A bought right-angle gearbox sits in a robot's forearm and drives a gear train on the far side of a wall. Its position must be adjustable sideways by at least 0.1 mm each way, to take the play out of the first mesh. This piece fits between gearbox and wall.

- Gearbox nose: 35.98 mm across and 34 mm long, from its mounting face (datum).
- Wall: 36 mm thick from the same datum, bored 42 mm, with a recess 46.4 mm across and 2 mm deep on the gearbox side.
- The gearbox face covers that recess, and its screws clamp it down once the mesh is right.
- While setting, only the gear side is open to a tool.
- The gear pushes sideways with 2.7 kN at peak.
- Grease on the gear side; 500 a year.

I make it an eccentric ring: round outside, with its bore 0.15 mm off centre. Turning it in the wall shifts the gearbox's nose by up to 0.15 mm each way.

It is turned from C45 tube, then bored in a second, offset chucking. The outside is 41.98 mm for the 42 mm wall, and the bore is 36 mm for the nose, so each joint has 0.02 mm to turn in. The wall of the ring is 2.84 mm at its thinnest. Spread along the nose, 2.7 kN gives only about 2 MPa, so the length serves alignment more than strength.

A collar of 46 x 2 mm fills the recess. It stops the sleeve from slipping through to the gears, and the gearbox's face holds it there. The sleeve is 35 mm long and ends 1 mm inside the wall. A slot 4 mm wide and 2 mm deep across that end lets a pin spanner turn it from the gear side.

The part in build123d (millimetres):

```python
"""Hypoid sleeve."""

import math
from build123d import *

def polar(r, angle, about=(0, 0)):
    return about[0] + r * math.cos(math.radians(angle)), about[1] + r * math.sin(math.radians(angle))


def box(u0, u1, v0, v1, r=0):
    return [(u0, v0, r), (u1, v0, r), (u1, v1, r), (u0, v1, r)]


def spot(axis, uv, level):
    return Vector({"x": (level, *uv), "y": (uv[0], level, uv[1]), "z": (*uv, level)}[axis])


def seat(axis, uv, level, sense=1, turn=0):
    """The place of a round part whose z runs along that axis."""
    return Plane(spot(axis, uv, level), x_dir=spot(axis, polar(1, turn), 0), z_dir=spot(axis, O, sense)).location


O = (0, 0)
WORLD = Location()
LEAD_IN = 0.5
ECCENTRIC = (0, 0.15)
ECCENTRIC_FIT = 0.02
HYPOID_NOSE = (36, 34)
SLEEVE_D = 42
SLEEVE_COLLAR = (46, 2)
CUT = Mode.SUBTRACT


def corners_of(corners):
    """Each corner with the directions to its neighbours and its radius."""
    points = [Vector(c[0], c[1]) for c in corners]
    for k, c in enumerate(corners):
        yield points[k], (points[k - 1] - points[k]).normalized(), (points[(k + 1) % len(points)] - points[k]).normalized(), c[2] if len(c) > 2 else 0


def outline(corners):
    """The sketch of a polygon with rounded corners."""
    arcs = []
    for p, a, b, r in corners_of(corners):
        half = math.radians(a.get_angle(b)) / 2
        arcs.append([p + a * (r / math.tan(half)), p + (a + b).normalized() * (r / math.sin(half) - r), p + b * (r / math.tan(half))] if r else [p])
    edges = []
    for arc, following in zip(arcs, arcs[1:] + arcs[:1]):
        edges += [Edge.make_three_point_arc(*arc)] if len(arc) == 3 else []
        edges.append(Edge.make_line(arc[-1], following[0]))
    return Face(Wire(edges))


def laid(axis, level, sketch):
    """An outline or sketch, laid across that axis."""
    flat = {"x": Plane.YZ, "y": Plane.XZ, "z": Plane.XY}[axis]
    return Plane(spot(axis, O, level), x_dir=flat.x_dir, z_dir=flat.z_dir) * (outline(sketch) if isinstance(sketch, list) else sketch)


def prism(axis, sketch, a, b, mode=Mode.ADD):
    extrude(laid(axis, a, sketch), amount=abs(b - a), dir=spot(axis, O, math.copysign(1, b - a)), mode=mode)


def turned(profile, at=WORLD, mode=Mode.ADD):
    """A profile of (radius, z) revolved about the z of a place."""
    revolve(at * (Plane.XZ * outline(profile)), axis=Axis(at), mode=mode)


def rod(axis, centre, d, a, b, mode=Mode.ADD, end_d=None):
    turned([(0, a), (d / 2, a), ((end_d or d) / 2, b), (0, b)], seat(axis, centre, 0), mode)


def ring(inner, outer, a, b, c=LEAD_IN):
    """The profile of a ring with broken edges."""
    i, o = inner / 2, outer / 2
    return [(i, a + c), (i + c, a), (o - c, a), (o, a + c), (o, b - c), (o - c, b), (i + c, b), (i, b - c)]


ECCENTRIC_STOCK, SLEEVE_LENGTH = 0.4, HYPOID_NOSE[1] + 1
SLEEVE_PROFILE = [(HYPOID_NOSE[0] / 2 + 0.7, 0), (SLEEVE_COLLAR[0] / 2, 0), (SLEEVE_COLLAR[0] / 2, SLEEVE_COLLAR[1]), ((SLEEVE_D - ECCENTRIC_FIT) / 2, SLEEVE_COLLAR[1]),
                  *ring(0, SLEEVE_D - ECCENTRIC_FIT, 0, SLEEVE_LENGTH)[4:6], *(((HYPOID_NOSE[0] - ECCENTRIC_STOCK) / 2, z) for z in (SLEEVE_LENGTH, 1))]
SLEEVE_SLOT, SLEEVE_SLOT_FLOOR = box(-2, 2, -25, 25), SLEEVE_LENGTH - 2  # for a pin spanner

with BuildPart() as part:
    turned(SLEEVE_PROFILE)
    rod("z", ECCENTRIC, HYPOID_NOSE[0], 0, SLEEVE_LENGTH, CUT)
    prism("z", SLEEVE_SLOT, SLEEVE_SLOT_FLOOR, SLEEVE_LENGTH, CUT)

result = part.part
```
